This is one end wall of a vehicle's electrical cabinet. The cabinet's back, top and floor are a single wrapped sheet, 1.5 mm thick with outside bends of 3 mm radius, and this wall closes one end of it.

Take the wall's lower front corner as datum.
- The wrap is 500 mm high and reaches 228 mm back. The wall is welded over its edge.
- A door of about 4 kg hangs on two hinges inside the wall. Each has two M5 threads, 14 mm back from the front edge: at 67 and 95 mm up, and at 407 and 435 mm up.
- Three battery cables of 10 mm pass through at 148 mm back and 286 mm up, in a rubber ring for a 60 mm hole in sheet of 1.5 to 2.5 mm.
- Dusty dock air; powder coated.
- 24 a year.

The wall carries only a door. With its weight 250 mm out and the hinges 340 mm apart, the pull on a hinge is 40 N × 250 / 340 = 29 N. Sheet of 1.5 mm is enough. It also equals the wrap, so the long seam welds evenly, and it suits the cable ring.

I cut it flat from DC01, 228 × 500, with no bends. The two rear corners are rounded to 3 mm to follow the wrap's outside bends, so no sharp tip stands out and the seam has no gap there. The front corners stay square.

Four 5.5 mm holes let M5 screws reach the hinges from outside, with half a millimetre for setting the door. One 60 mm hole takes the ring for the battery cables. Every feature comes from the same laser cut, so hinge holes and outline agree.

CAD program (OpenSCAD, mm):

```openscad
// Cabinet rear side: the end wall toward the vehicle's rear. X runs back and Y up;
// the wall's lower front corner lies at (-868, 364).

$fn = 96;
eps = 0.01;

CLEAR_5 = 5.5;
DECK_Z = 364;
CABINET_Y = [-890, -640];
CABINET_H = 500;
SHEET = 1.5;
WAY_D = 60;
CABINET_TOP = DECK_Z + CABINET_H;
DOOR_DEPTH = 20;
DOOR_GAP = 2;
SHELL_Y = CABINET_Y[0] + DOOR_DEPTH + DOOR_GAP;
CABINET_MIDDLE_Z = DECK_Z + CABINET_H / 2 + 1;
DOOR_HINGE_Z = [-170, 170];
WALL_SCREWS = [[36, -14], [36, 14]];
SIDE_WAY = [-720, 650];

hinges = [for (z = DOOR_HINGE_Z, s = WALL_SCREWS)
    [CABINET_Y[0] + s[0], CABINET_MIDDLE_Z + z + s[1]]];

// The wall's outline, rounded at its two back corners.
module outline(r) {
    hull() {
        translate([SHELL_Y, DECK_Z])
            square([CABINET_Y[1] - SHELL_Y - r, CABINET_H]);
        for (y = [DECK_Z + r, CABINET_TOP - r])
            translate([CABINET_Y[1] - r, y])
                circle(r);
    }
}

// Holes of diameter d through the sheet.
module holes(d, places) {
    for (p = places)
        translate([p[0], p[1], -eps])
            cylinder(d = d, h = SHEET + 2 * eps);
}

difference() {
    linear_extrude(SHEET)
        outline(2 * SHEET);
    holes(CLEAR_5, hinges);
    holes(WAY_D, [SIDE_WAY]);
}
```
